An off-road vehicle's starter battery stands on a shelf and must stay there over rough ground. Positions are from the centre of the battery's base.

- Battery: 170 mm wide, 208 mm long, 150 mm high, 14.5 kg.
- Shelf: M6 threads at 128 mm to each end, on the lengthwise centre line.
- Two rubber pads, 20 mm across and 5 mm thick, lie on top of the battery 70 mm to each side of the middle. They should be squeezed by 1 mm.
- Terminals, 18 mm across, stand 55 mm to either side and 70 mm toward one end. Keep 20 mm clear of them.
- A fuse block hangs over that end, 162 mm above the shelf.
- Load: 3 g upward, 427 N; the battery must not slide sideways either.
- 30 a year.

The battery has to be held down and held in place by one piece that two screws release. A cross, laser-cut from 3 mm mild steel and folded, does both. Two legs run down the ends to feet on the shelf, and two 30 mm tabs hook over the long sides. Legs and tabs stand 1 mm off the battery.

The arms are 40 mm wide. Each pad pushes up with 214 N, 36.5 mm from its leg, which makes 7.8 Nm. On 60 mm³ that is 130 MPa, if the legs are taken as hinged. A 2 mm strap would reach 292 MPa and yield.

The underside lies 154 mm above the shelf, which squeezes the pads by 1 mm. The top is at 157 mm, 5 mm below the fuse block. The arms pass the terminals with 26 mm to spare. Powder coat keeps off rust.

The part in FreeCAD (millimetres):

```python
"""Battery strap. Presses on the battery through two rubber pads; it has two feet, and two tabs that hold the battery sideways."""

import FreeCAD as App
import Part
from FreeCAD import Vector

Y = Vector(0, 1, 0)
Z = Vector(0, 0, 1)
SIDES = (1, -1)  # the battery's ends, toward +y and -y
SHELF_Z = 680
BATTERY, BATTERY_SIZE = Vector(-45, 280, SHELF_Z), (170, 208, 150)
STRAP_T = 3
STRAP_FOOT = 30
PAD_T = 5
PAD_SQUEEZE = 1
STRAP_FIX = [BATTERY + Y * (s * (BATTERY_SIZE[1] / 2 + STRAP_FOOT - 6)) for s in (1, -1)]


def holes(shape, points, way, d, depth):
    """Holes that start at the points and go against way."""
    return shape.cut([Part.makeCylinder(d / 2, depth, p, way * -1) for p in points])


def fold(outline, width, inside, outside, t, r):
    """Sheet strip with the given outline, extruded by width.
    Its bends have radius r at the inside corners and r + t at the outside corners."""
    strip = Part.Face(Part.makePolygon(outline + outline[:1])).extrude(width)
    for corners, radius in ((inside, r), (outside, r + t)):
        middles = [p + width * 0.5 for p in corners]
        edges = [e for e in strip.Edges if any(e.CenterOfMass.distanceToPoint(m) < 1e-3 for m in middles)]
        strip = strip.makeFillet(radius, edges)
    return strip


x, y, top = BATTERY_SIZE[0] / 2 + STRAP_T + 1, BATTERY_SIZE[1] / 2 + STRAP_T + 1, BATTERY_SIZE[2] + PAD_T - PAD_SQUEEZE + STRAP_T
t = STRAP_T

# top, legs and feet
half = [
    Vector(-20, y - t, top - t),
    Vector(-20, y - t, 0),
    Vector(-20, y + STRAP_FOOT, 0),
    Vector(-20, y + STRAP_FOOT, t),
    Vector(-20, y, t),
    Vector(-20, y, top),
]
other = [Vector(p.x, -p.y, p.z) for p in half]
legs = fold(
    half + other[::-1],
    Vector(40, 0, 0),
    [half[0], half[4], other[0], other[4]],
    [half[1], half[5], other[1], other[5]],
    STRAP_T,
    STRAP_T,
)

# top and side tabs
half = [
    Vector(x - t, -20, top - t),
    Vector(x - t, -20, top - 30),
    Vector(x, -20, top - 30),
    Vector(x, -20, top),
]
other = [Vector(-p.x, p.y, p.z) for p in half]
tabs = fold(
    half + other[::-1],
    Vector(0, 40, 0),
    [half[0], other[0]],
    [half[3], other[3]],
    STRAP_T,
    STRAP_T,
)

part = legs.fuse(tabs).removeSplitter()
part = holes(part, [p - BATTERY + Z * STRAP_T for p in STRAP_FIX], Z, 7, STRAP_T)

result = part
Part.show(result)
```
